This body leads coolant, proved at 10.5 bar, through four fin inserts in a cooling plate held on a board's chips by 30 N spring screws; 5,000 a year. In mm from the middle row's first screw (x towards the ports, z up from the chips), a flat cover closes it at z 3 over x −20.5 to 171.5, y ±90.7, less its corners beyond x 161.2, y ±74.7; inserts 150×34.25×9.6 start at x −2.5 on y ±23.25 and ±69.75; port spigots (9 long, 10.9 thick, 6.8 bore, 11.04 tip) enter at x 172.5, y ±83, z 8 under 12 Nm twist or 10 Nm bending. Screws need Ø6 holes and Ø8.5 spring seats at z 10, five per row at 38 pitch from x 0 on y 0, ±46.5 and 94.5 and from x −10.5 on y −94.5, with Ø5 pin holes at (160, −94.5) and (−9, 94.5).

The inserts lie between the screw rows, so each inner row gets a 12 mm wall, with 3 mm of land beside every hole. The walls stop at alternate ends and join four 34.5 mm lanes in series.

The body is milled from 6063 plate, which can be vacuum brazed to cover, fins and ports and then aged. Lanes open to one side, with 4.5 mm corners for the cutter. They are 9.5 mm deep under the fins, so the cover presses the 9.6 mm inserts, and 8.5 mm in the turns, so a step stops them sliding. The cutter runs on at the seats' corners to free the inserts' square ones.

The body is 12 mm thick. An 11 mm socket at z 8 leaves 1.5 mm above it, and a 2 mm pad in each cut-away cover corner gives the same below. Flanges 4 mm thick carry the outer screws and keep 2.5 mm under each spring seat.

CAD program (FreeCAD, mm):

```python
"""Body. The origin lies at mid-length, 75.5 mm nearer the ports than the brief's; y and z are the brief's."""

import FreeCAD as App
import Part
from FreeCAD import Vector

LENGTH, WIDTH, THICK = 194, 182, 12
EDGE_BREAK, FLANGE_BREAK = 0.5, 0.3
FLANGE_SPAN, FLANGE_STEP, FLANGE_THICK = 199, 3.5, 4  # the step under the flanges is as wide as the one above
FLANGE_CLIP = 8  # corners at the closed end
NOTCH_LENGTH, NOTCH_WIDTH = 4, 9.5  # corners at the port end
CORNER_R = 4.5  # all milled inside corners
HOLE_PITCH, HOLES_IN_ROW = 38, 5
ROW_PITCH, ROWS = 46.5, 3
FIRST_HOLE, FIRST_FRONT_HOLE = 21.5, 11  # from the closed end
FLANGE_ROW = 94.5
HOLE_D, SEAT_D, SEAT_DEPTH = 6, 8.5, 5
PIN_D, PIN_X = 5, 84.5
PORT_Y, PORT_DROP, BORE_D = 83, 7, 6.8  # the axis lies PORT_DROP under the back
SOCKET_D = 11
SOCKET_DEPTH = 9
LEAD_CHAMFER = 0.3
PAD_LENGTH, PAD_Y = 11, 75  # a pad under each socket makes its wall as thick below as above
COVER_THICK = 3
COVER_SETBACK = 1
WALL, LAND, LANE_DEPTH, INLET_HEADER = 12, 4, 9.5, 10
FIN_LENGTH = 150
FIN_STOP, FIN_PLAY = 1, 1  # the floor steps up at both ends of each insert
END_X = LENGTH / 2
UNDER_Z = COVER_THICK
TOP_Z = UNDER_Z + THICK
PORT_Z = TOP_Z - PORT_DROP
FLANGE_Z = TOP_Z - FLANGE_STEP
PAD_X, PAD_HEIGHT = END_X - PAD_LENGTH, 2 * PORT_DROP - THICK
COVER_X = END_X - COVER_SETBACK
LANE_WIDTH, TURN_DEPTH = ROW_PITCH - WALL, LANE_DEPTH - FIN_STOP
LANE_END, PORT_LANE_END = COVER_X - LAND, PAD_X - LAND
PASSAGE_DEPTH = END_X - PORT_LANE_END + CORNER_R
FIN_X = PORT_LANE_END - INLET_HEADER - FIN_LENGTH / 2
ROW_YS = [(i - (ROWS - 1) / 2) * ROW_PITCH for i in range(ROWS)]
LANE_YS = [(i - ROWS / 2) * ROW_PITCH for i in range(ROWS + 1)]
PORT_YS = [-PORT_Y, PORT_Y]
HOLE_XS = [FIRST_HOLE - END_X + i * HOLE_PITCH for i in range(HOLES_IN_ROW)]
FIELD_HOLES = [(x, y) for y in ROW_YS for x in HOLE_XS]
FRONT_HOLES = [(x - FIRST_HOLE + FIRST_FRONT_HOLE, -FLANGE_ROW) for x in HOLE_XS]
BACK_HOLES = [(x, FLANGE_ROW) for x in HOLE_XS]
FIXING_HOLES = FRONT_HOLES + FIELD_HOLES + BACK_HOLES
PIN_HOLES = [(PIN_X, -FLANGE_ROW), (-PIN_X, FLANGE_ROW)]


def both_sides(*front):
    """The corners of an outline that is symmetric about the x axis."""
    return [*front, *[(x, -y) for x, y in reversed(front)]]


def prism(corners, height):
    """A prism that stands on the underside of the body."""
    points = [Vector(x, y, UNDER_Z) for x, y in corners]
    return Part.Face(Part.makePolygon(points + points[:1])).extrude(Vector(0, 0, height))


def block(x, y, z, length, width, height):
    """A block centred on x and y, with its bottom at z."""
    return Part.makeBox(length, width, height, Vector(x - length / 2, y - width / 2, z))


def slot(x1, x2, y, z, width, height):
    """A round-ended bar along x; x1 < x2 are the centres of its ends."""
    r = width / 2
    outline = [
        Part.LineSegment(Vector(x1, y - r, z), Vector(x2, y - r, z)),
        Part.Arc(Vector(x2, y - r, z), Vector(x2 + r, y, z), Vector(x2, y + r, z)),
        Part.LineSegment(Vector(x2, y + r, z), Vector(x1, y + r, z)),
        Part.Arc(Vector(x1, y + r, z), Vector(x1 - r, y, z), Vector(x1, y - r, z)),
    ]
    wire = Part.Wire([curve.toShape() for curve in outline])
    return Part.Face(wire).extrude(Vector(0, 0, height))


def upright_edges(shape):
    return [e for e in shape.Edges if e.BoundBox.XLength < 0.01 and e.BoundBox.YLength < 0.01]


def blank():
    """Body and flanges, before the port corners are notched."""
    side = FLANGE_SPAN / 2
    return prism(both_sides((-END_X, FLANGE_CLIP - side), (FLANGE_CLIP - END_X, -side), (END_X, -side)), THICK)


def port_pads():
    """Both port pads, running out past the corners of the body."""
    pads = []
    for x, y in both_sides((END_X, -WIDTH / 2)):
        pad = block(x, y, UNDER_Z - PAD_HEIGHT, 2 * PAD_LENGTH, WIDTH - 2 * PAD_Y, PAD_HEIGHT)
        pads.append(pad.makeFillet(CORNER_R, upright_edges(pad)))
    return pads


def port_notches():
    notches = []
    for x, y in both_sides((END_X - NOTCH_LENGTH + NOTCH_WIDTH, -FLANGE_SPAN / 2)):
        notch = block(x, y, UNDER_Z - PAD_HEIGHT, 2 * NOTCH_WIDTH, 2 * NOTCH_WIDTH, THICK + PAD_HEIGHT)
        notches.append(notch.makeFillet(CORNER_R, upright_edges(notch)))
    return notches


def channel():
    """The serpentine: each wall grows from one end and stops round its last hole."""
    side = LANE_YS[-1] + LANE_WIDTH / 2
    lanes = prism(
        both_sides((-LANE_END, -side), (PORT_LANE_END, -side), (PORT_LANE_END, ROW_YS[0]), (LANE_END, ROW_YS[0])),
        TURN_DEPTH,
    )
    spans = [(HOLE_XS[0], END_X), (-END_X, HOLE_XS[-1]), (HOLE_XS[0], END_X)]
    for y, (x1, x2) in zip(ROW_YS, spans):
        lanes = lanes.cut(slot(x1, x2, y, UNDER_Z, WALL, TURN_DEPTH))
    lanes = lanes.removeSplitter()
    corners = [e for e in upright_edges(lanes) if abs(e.CenterOfMass.x) > PORT_LANE_END - LAND / 2]
    return lanes.makeFillet(CORNER_R, corners)


def fin_seats():
    """The cutter runs on along both walls, so that the insert's square corners lie free."""
    run_x = (FIN_LENGTH + FIN_PLAY) / 2
    run_y = LANE_WIDTH / 2 - CORNER_R
    z = UNDER_Z + TURN_DEPTH
    seats = []
    for y in LANE_YS:
        seat = block(FIN_X, y, z, 2 * run_x, LANE_WIDTH, FIN_STOP)
        runs = [slot(FIN_X - run_x, FIN_X + run_x, y + dy, z, 2 * CORNER_R, FIN_STOP) for dy in (-run_y, run_y)]
        seats.append(seat.multiFuse(runs).removeSplitter())
    return seats


# Port pads
body = blank().multiFuse(port_pads()).cut(port_notches())

# Steps above and below the flanges
steps = block(0, 0, UNDER_Z - PAD_HEIGHT, LENGTH, WIDTH, THICK + PAD_HEIGHT).fuse(
    block(0, 0, FLANGE_Z - FLANGE_THICK, LENGTH, FLANGE_SPAN, FLANGE_THICK)
)
body = body.common(steps.removeSplitter()).removeSplitter()
flange_edges = [
    e for e in body.Edges
    if abs(e.CenterOfMass.y) > FLANGE_SPAN / 2 - 0.01 and e.BoundBox.ZLength < 0.01
]
body = body.makeChamfer(FLANGE_BREAK, flange_edges)

# Spring seats, fixing holes and locating holes
down = Vector(0, 0, -1)
holes = []
for x, y in FIXING_HOLES:
    holes.append(Part.makeCylinder(HOLE_D / 2, THICK + PAD_HEIGHT, Vector(x, y, TOP_Z), down))
    holes.append(Part.makeCylinder(SEAT_D / 2, SEAT_DEPTH, Vector(x, y, TOP_Z), down))
for x, y in PIN_HOLES:
    holes.append(Part.makeCylinder(PIN_D / 2, THICK + PAD_HEIGHT, Vector(x, y, TOP_Z), down))
body = body.cut(holes).removeSplitter()
top = max(body.Faces, key=lambda f: f.CenterOfMass.z)
body = body.makeChamfer(EDGE_BREAK, top.Edges)

# Channel and the seats of the fin inserts
body = body.cut(channel()).cut(fin_seats())

# Port sockets, drilled through into the outer lanes
inward = Vector(-1, 0, 0)
for y in PORT_YS:
    mouth = Vector(END_X, y, PORT_Z)
    body = body.cut(Part.makeCylinder(SOCKET_D / 2, SOCKET_DEPTH, mouth, inward))
    body = body.cut(Part.makeCone(SOCKET_D / 2 + LEAD_CHAMFER, SOCKET_D / 2, LEAD_CHAMFER, mouth, inward))
    body = body.cut(Part.makeCylinder(BORE_D / 2, PASSAGE_DEPTH, mouth, inward))

result = body.removeSplitter()
Part.show(result)
```
